Each of a robot's two mops is driven through a bar that turns with the motor yet slides up and down. Design that bar.

Heights are from the floor, with the mop parked on its washboard.

- Gear motor: a hollow shaft with a hexagon bore of 6.15 mm across flats, from 26.2 to 64.
- Mop disc: a hexagon socket of 6.35 mm, from 16 to 21.7. At its bottom a 6 × 3 mm magnet must hold the disc by pulling on the bar.
- A spring of 11.8 mm outside and 10.4 mm inside surrounds the shaft's lower end and pushes the bar down with up to 4 N.
- Travel from this position: 3 mm up and 11 mm down, with a positive stop at both ends. A standard DIN 6799 clip may be used.

Torque is 0.2 N m in use and 0.5 N m in a jam. Water and cleaner run down it. 100,000 a year.

The bar must resist water and also be drawn by a magnet. That rules out the usual 304, so I take stainless 420. Cold heading from wire forms hexagon and flange with almost no waste at 100,000 a year. Heading needs soft wire, and soft 420 rusts, so the finished bar is hardened, tempered low and passivated.

The hexagon is 6 mm across flats, with 0.15 mm of play in the shaft. In a jam it sees 500 N mm / (0.188 × 6³) = 12 MPa, so wear and guidance matter more than strength. It stays guided over nearly the shaft's full 38 mm, even at the bottom of its travel.

A flange of 12.5 × 1.2 mm carries the spring. Its top face lies 3 mm under the shaft and forms the upper stop. Below it, 6 mm of hexagon fill the disc's socket and rest on the magnet.

The top ends in a 5 mm round tip with a 4 mm groove for the clip. The clip sits 11 mm above the shaft and forms the lower stop.

CAD program (build123d, mm):

```python
"""Mop spindle."""

from functools import cache
from build123d import *

DRAFT = 0.6
DAM_TOP = 9.0
MOP_FLOAT = (-3.0, 11.0)
PAD_Z = DAM_TOP
PAD_T = 4.0
DISC_Z = PAD_Z + PAD_T
MAGNET_T = 3.0
MOP_SOCKET = 6.0
MOP_HEX = 6.0
SLEEVE_Z = (26.2, 64.0)


def discs(points, d):
    with BuildSketch() as sketch:
        with Locations(*points):
            Circle(d / 2)
    return sketch.sketch


def disc(d, x=0, y=0):
    return discs([(x, y)], d)


def outline(*points):
    area = sum(a[0] * b[1] - a[1] * b[0] for a, b in zip(points, points[1:] + points[:1]))
    with BuildSketch() as sketch:
        Polygon(*(points if area > 0 else points[::-1]), align=None)
    return sketch.sketch


def hexagon(across_flats):
    with BuildSketch() as sketch:
        RegularPolygon(across_flats / 2, 6, major_radius=False)
    return sketch.sketch


def rise(sketch, z0, z1, draft=DRAFT, mode=Mode.ADD, on=Plane.XY):
    """Extrudes a sketch, or a list of them, from z0 to z1, narrowing toward z1."""
    faces = [f if f.normal_at().Z > 0 else -f for s in (sketch if isinstance(sketch, list) else [sketch]) for f in s.faces()]
    solids = extrude(faces, abs(z1 - z0), taper=draft, mode=Mode.PRIVATE).solids()
    add([on.location * Pos(0, 0, z0) * (s if z1 > z0 else s.mirror(Plane.XY)) for s in solids], mode=mode)


def spin(profile, at=((0, 0),), mode=Mode.ADD):
    """Revolves a profile of (r, z) points about an upright axis at each place."""
    solid = revolve(Plane.XZ * outline(*profile), Axis.Z, mode=Mode.PRIVATE)
    add([Pos(*p) * solid for p in at], mode=mode)


def rod(d, z0, z1, on=Plane.XY, at=(0, 0)):
    rise(disc(d, *at), z0, z1, 0, on=on)


SPINDLE = dict(flange=12.5, flange_t=1.2, tip=5.0, tip_l=4.0, groove=4.0, groove_w=0.75)
FLANGE_Z = DISC_Z + MAGNET_T + MOP_SOCKET
SPINDLE_TOP = SLEEVE_Z[1] + MOP_FLOAT[1] - FLANGE_Z  # where the clip's groove starts


@cache
def make_mop_spindle():
    """Origin under the flange that the spring presses on. It slides in the gear motor's hollow shaft, and hangs on a DIN 6799 4 clip."""
    r, low, high = SPINDLE["tip"] / 2, SPINDLE_TOP - 1, SPINDLE_TOP + SPINDLE["tip_l"] - 1
    with BuildPart() as spindle:
        rise(hexagon(MOP_HEX), -MOP_SOCKET, low, 0)
        rod(SPINDLE["flange"], 0, SPINDLE["flange_t"])
        spin([(0, low), (r, low), (r, high - 0.4), (r - 0.4, high), (0, high)])
        spin([(SPINDLE["groove"] / 2, SPINDLE_TOP), (r, SPINDLE_TOP), (r, SPINDLE_TOP + SPINDLE["groove_w"]), (SPINDLE["groove"] / 2, SPINDLE_TOP + SPINDLE["groove_w"])], mode=Mode.SUBTRACT)
    return spindle.part


result = make_mop_spindle()
```
